- Closes the rear of a robot joint over its electronics; it comes off for service.
- Datum: the joint's axis, with z = 0 at the axis of the housing's side port.
- Housing: barrel Ø156 outside, Ø148 inside. Its flat rim slopes from z = 51.8 at the back to z = 83.8 above the port. The port's neck blends into the barrel up to z = 81.5; at the back the barrel is plain.
- A foam gasket on the rim must be held at 2 mm.
- Four posts with M3 threads end at z = 89, on a 62.5 mm radius, at 45° to the port and every 90°.
- Wires rise to z = 75 within 55 mm of the axis.
- Coolant mist, IP54, 0 to 50 °C, knocks from hands and parts.
- Screw heads must not stand proud.
- 800 a year.

At 800 a year a shell with a sloping edge, a skirt and four recesses pays for a mould. PC-ABS takes knocks, but coolant can crack it where it is strained, as under the screws. Strained bars of the chosen grade must therefore outlast the cell's coolant before the mould is cut. The wall is 2.2 mm on top, but 2.6 mm down the back and up to 3.3 mm above the port. That can be moulded, but it is not even: the thick part sets the cooling time and may show sink marks.

The cap stands on the four posts, not on the foam. Its inner shoulder therefore stops 2 mm above the rim, however hard the screws are pulled.

A skirt 1.3 mm thick runs outside the barrel with about 0.3 mm of gap, and keeps splashes off the foam. Its lower edge slopes more steeply than the rim: z = 36 at the back, but z = 82 above the port, where the neck leaves no more room. The mould parts on this edge.

Four notches, 7.2 mm wide at the floor, open outward and widen upward by 2° a side for release. Their floors lie 4.8 mm below the top at z = 96, so button heads on sealing washers stay sunk. The dome narrows toward the top, which gives draft.

The part in FreeCAD (millimetres):

```python
"""Large cap."""

import FreeCAD as App
import Part
from FreeCAD import Vector
from math import pi, radians, tan

CLEAR = {2: 2.4, 2.5: 2.9, 3: 3.4, 4: 4.5, 5: 5.5, 6: 6.6, 8: 9, 10: 11}

# z runs along the joint's axis toward the cap, x along the port; radii unless named otherwise.
angles = (45, 135, 225, 315)  # of the pillars, from the port
barrel = 78
face = 99  # -z of the output face
rim = 6  # width of the flange's bright rim, and of the collar at a tube's end
seam = 6.5  # width of the seam ring
skirt = (36, 82)  # the cap's lower edge, at the back and at the port
step = (56, 88)  # the upper edge of the cap's band, likewise
top = 96  # z of the cap's top
crown = 70  # the cap's top
cap_screws = 62.5
cap_pillar = 80  # length of the pillars under them
gear_h = 44
stack = 25  # length of the laminations
winding = 6.5  # height of each end winding
deck_t = 8
COVER_T = 4  # gear cover
CAP_WALL, CAP_SKIRT, CAP_GAP, CAP_EDGE = 2.2, 1.3, 0.3, 2.5
NOTCH_R = 3.6

flange_z = rim + seam - 0.5 - face  # the gear stands here
gear_z = flange_z + gear_h
seat_z = gear_z + COVER_T  # the housing's shoulder
stack_z = seat_z + 1 + winding
roof_z = stack_z + stack + winding + 1
deck_z = roof_z + deck_t  # the brake lies here
cap_z = deck_z + cap_pillar  # the cap stands on the deck, not on the boards
crown_shift = 0.3 * (barrel - crown)


def slant(heights, lift=0):
    """The plane that rises from the back of a barrel to its port."""
    back, front = heights
    rise = (front - back) / (2 * barrel)
    return (back + front) / 2 + lift, rise


def ring(curve):
    """A closed wire that starts at 45 degrees, where a notch cuts the seam away."""
    return Part.Wire(curve.toShape(pi / 4, pi / 4 + 2 * pi))


def slant_ring(plane, r):
    """Where a slanted plane cuts an upright cylinder."""
    z, rise = plane
    return ring(Part.Ellipse(Vector(r, 0, z + rise * r), Vector(0, r, z), Vector(0, 0, z)))


def level_ring(z, r, shift=0):
    return ring(Part.Circle(Vector(shift, 0, z), Vector(0, 0, 1), r))


def slot(r, z):
    x0, x1 = cap_screws, cap_screws + 20
    return Part.Wire([
        Part.LineSegment(Vector(x0, -r, z), Vector(x1, -r, z)).toShape(),
        Part.Arc(Vector(x1, -r, z), Vector(x1 + r, 0, z), Vector(x1, r, z)).toShape(),
        Part.LineSegment(Vector(x1, r, z), Vector(x0, r, z)).toShape(),
        Part.Arc(Vector(x0, r, z), Vector(x0 - r, 0, z), Vector(x0, -r, z)).toShape(),
    ])


def notches(r, z):
    """Four drafted slots that open outward, from z up through the cap's top."""
    height = top + 1 - z
    notch = Part.makeLoft([slot(r, z), slot(r + height * tan(radians(2)), top + 1)], True, True)
    return [notch.rotated(Vector(0, 0, 0), Vector(0, 0, 1), a) for a in angles]


def cap_skin():
    band = barrel + CAP_GAP + CAP_SKIRT
    skin = Part.makeLoft([slant_ring(slant(step), barrel + 0.4), level_ring(top, crown, crown_shift)], True, True)
    skin = skin.makeFillet(CAP_EDGE, [e for e in skin.Edges if e.CenterOfMass.z > top - 0.01])
    lower = Part.makeLoft([slant_ring(slant(skirt), band + 0.2), slant_ring(slant(step), band - 0.1)], True, True)
    return skin.fuse(lower).removeSplitter().cut(notches(NOTCH_R, cap_z + CAP_WALL))


def cap_room():
    shoulder = slant(step, -CAP_WALL)
    room = Part.makeLoft([slant_ring(shoulder, barrel + 0.4 - CAP_WALL),
                          level_ring(top - CAP_WALL, crown - CAP_WALL, crown_shift)], True, True)
    room = room.cut(notches(NOTCH_R + 1.6, cap_z))
    lower = Part.makeLoft([slant_ring(slant(skirt), barrel + CAP_GAP + 0.2),
                           slant_ring(shoulder, barrel + CAP_GAP - 0.1)], True, True)
    return room.fuse(lower).removeSplitter()


cap = cap_skin().cut(cap_room())
hole = Part.makeCylinder(CLEAR[3] / 2, CAP_WALL, Vector(cap_screws, 0, cap_z))
cap = cap.cut([hole.rotated(Vector(0, 0, 0), Vector(0, 0, 1), a) for a in angles])

result = cap.removeSplitter()
Part.show(result)
```
